A drone's fuselage has a long opening in its back, closed by a lift-off hatch. The cut edge of the thin ASA shell needs a rim that stiffens it and seats the hatch.

Lengths are from the nose, heights from the ground.
- Opening: from 183 to 650 mm, cut at height 268. The shell's inner half width there is about 61 at the front, 93 at 440 and 75 at the rear.
- Two bulkheads, at 285 and 490, end at height 266 and support the rim.
- The hatch's frame lies on top. On the right, 7.5 mm in from the shell, it has magnets of 8 x 2 at 245, 460 and 600, and 3 mm pins at 390 and 530 that reach 2 mm below it. On the left two fingers hook 12.5 mm under the rim.
- Two packs, together 121 mm wide, pass between 299 and 489; a camera plate 91 wide starts at 191.5. Behind the second bulkhead, which is 2 mm thick, an avionics tray 96 wide goes down to its place between 493 and 641.
- Air lifts the hatch with up to 28 N.
- 200 a year.

The bulkheads end 2 mm under the cut edge, so the rim is a flat 2 mm ring. Phenolic laminate is stiff at that thickness and can be routed in one piece with all its holes. It is bonded to both shell halves and to the bulkheads.

The side bars are 14 mm wide. That gives the fingers their 12.5 mm to hook under, and leaves over 2 mm of plate between a magnet and the inner edge. The opening still measures about 140 mm where the packs pass. The front bar is only 6 mm, so that it ends ahead of the camera plate; the rear bar is 9 and can't be wider, as it ends at 641, just where the avionics tray does. The tray is lowered about 0.5 mm ahead of its place, where the bulkhead leaves it 1 mm. The window's corners have a 6 mm radius.

Three 8.1 mm holes take magnets as thick as the plate, which lie flush and meet those in the hatch. The pin holes are 3.5 mm, so the pins drop in freely, yet keep the hatch from sliding off its fingers.

The model, in build123d:

```python
"""Sill. x runs from the nose and the right side lies at +y; the underside is drawn at z = 0 and lies at height 266."""

import math
from bisect import bisect
from functools import cache
from build123d import *

PLATE = 2
HULL_WALL = 1.2
FRAME_DEPTH = HULL_WALL + 0.12  # bonded frames lie so far under the skin
THRUST_Z = 197  # axis of the tail cone and the pusher
CONE_R = 18
HULL = [  # x, half width, belly, back, height of the widest line
    (0, 0, 205, 205, 205), (8, 11, 195, 215, 205), (25, 22, 189, 228, 208), (60, 39, 181, 249, 213),
    (110, 56, 173, 274, 219), (180, 74, 166, 303, 225), (260, 88, 162, 327, 228), (350, 97, 160, 344, 228),
    (440, 101, 159, 350, 225), (530, 100, 159, 344, 223), (620, 92, 159, 328, 219), (700, 79, 160, 309, 215),
    (800, 60, 162, 284, 210), (900, 45, 164, 261, 205), (1000, 34, 167, 242, 201), (1120, 27, 170, 226, 198),
    (1250, 22, 175, 219, THRUST_Z), (1350, CONE_R, THRUST_Z - CONE_R, THRUST_Z + CONE_R, THRUST_Z),
    (1420, CONE_R, THRUST_Z - CONE_R, THRUST_Z + CONE_R, THRUST_Z)]
BELLY_FULLNESS = [(0, 2), (180, 2.4), (650, 2.4), (1000, 2), (1420, 2)]  # 2 is an ellipse
HATCH = (183, 650)
SILL_Z = 268
SILL_WIDTH = 14
FRAME_BAR = 9
TONGUES, MAGNETS = (390, 530), (245, 460, 600)  # the hatch's fingers on the left, with its pins opposite them, and the magnets on the right


def between(rows, x, key=float):
    """The row at x, on curves that pass through the given rows and never overshoot them."""
    us = [key(r[0]) for r in rows]
    k = min(max(bisect(us, key(x)) - 1, 0), len(rows) - 2)
    h = us[k + 1] - us[k]
    t, row = (key(x) - us[k]) / h, [x]
    for i in range(1, len(rows[0])):
        before, here, after = ((rows[j + 1][i] - rows[j][i]) / (us[j + 1] - us[j]) for j in (max(k - 1, 0), k, min(k + 1, len(rows) - 2)))
        p, q = (2 * a * here / (a + here) if a * here > 0 else 0 for a in (before, after))
        row.append((1 + 2 * t) * (1 - t) ** 2 * rows[k][i] + t * t * (3 - 2 * t) * rows[k + 1][i] + h * t * (1 - t) * ((1 - t) * p - t * q))
    return row


def steps(a, b, count, ease=lambda t: t):
    return [a + (b - a) * ease(k / (count - 1)) for k in range(count)]


def spline(points):
    return Edge.make_spline([Vector(p) for p in points], parameters=list(range(len(points))))


def band(one, other):
    """The face between two splines that run the same way."""
    return Face(Wire([spline(one), Edge.make_line(one[-1], other[-1]), spline(other[::-1]), Edge.make_line(other[0], one[0])]))


def oval(half, low, high, mid, angle, full=2):
    """(y, z) on an egg-shaped section; angle 0 is its widest line."""
    c, s = math.cos(angle), math.sin(angle)
    r = (abs(c) ** full + abs(s) ** full) ** (-1 / full) if s < 0 else 1
    return half * c * r, mid + s * r * (high - mid if s > 0 else mid - low)


def hull_point(x, degrees, depth=0):
    """A point of the fuselage's section at x, lying depth under the skin."""
    def skin(x, a):
        return Vector(x, *oval(*between(HULL, x, math.sqrt)[1:], math.radians(a), between(BELLY_FULLNESS, x)[1]))

    if not depth:
        return skin(x, degrees)
    normal = (skin(x, degrees + 0.5) - skin(x, degrees - 0.5)).cross(skin(x + 0.1, degrees) - skin(x - 0.1, degrees)).normalized()
    return skin(x, degrees) - Vector(0, normal.Y, normal.Z) * (depth / (1 - normal.X ** 2))


@cache
def hull_width(x, z, depth=FRAME_DEPTH):
    """Half the fuselage's inner width at (x, z)."""
    low, high = -90, 90
    for _ in range(16):
        point = hull_point(x, (low + high) / 2, depth)
        low, high = ((low + high) / 2, high) if point.Z < z else (low, (low + high) / 2)
    return point.Y


def sill_edge(x):
    return hull_width(x, SILL_Z) - SILL_WIDTH


def deck_outline(x0, x1, z, inset=0, gap=0):
    """The fuselage's inner plan that a plate lying at z fits; with inset, a window in it."""
    side = [(x, min(hull_width(x, z), hull_width(x, z + PLATE)) - inset - gap) for x in steps(x0, x1, 10)]
    face = band([(x, -y) for x, y in side], side)
    return face.fillet_2d(6, face.vertices()) if inset else face


def on_right_sill(places):
    return [(x, sill_edge(x) + SILL_WIDTH / 2 - 0.5) for x in places]


def hatch_rim(x0, x1, z, width, pin_hole, gap=0):
    """Magnets hold the hatch's right edge down, and two pins keep it from sliding off its tongues."""
    with BuildPart() as rim:
        with BuildSketch():
            add(deck_outline(x0, x1, z, gap=gap))
            add(deck_outline(x0 + FRAME_BAR - 3, x1 - FRAME_BAR, z, width), mode=Mode.SUBTRACT)
            with Locations(*on_right_sill(MAGNETS)):
                Circle(4.05, mode=Mode.SUBTRACT)
            with Locations(*on_right_sill(TONGUES)):
                Circle(pin_hole / 2, mode=Mode.SUBTRACT)
        extrude(amount=PLATE)
    return rim.part


result = hatch_rim(*HATCH, SILL_Z - PLATE, SILL_WIDTH, 3.5)
```
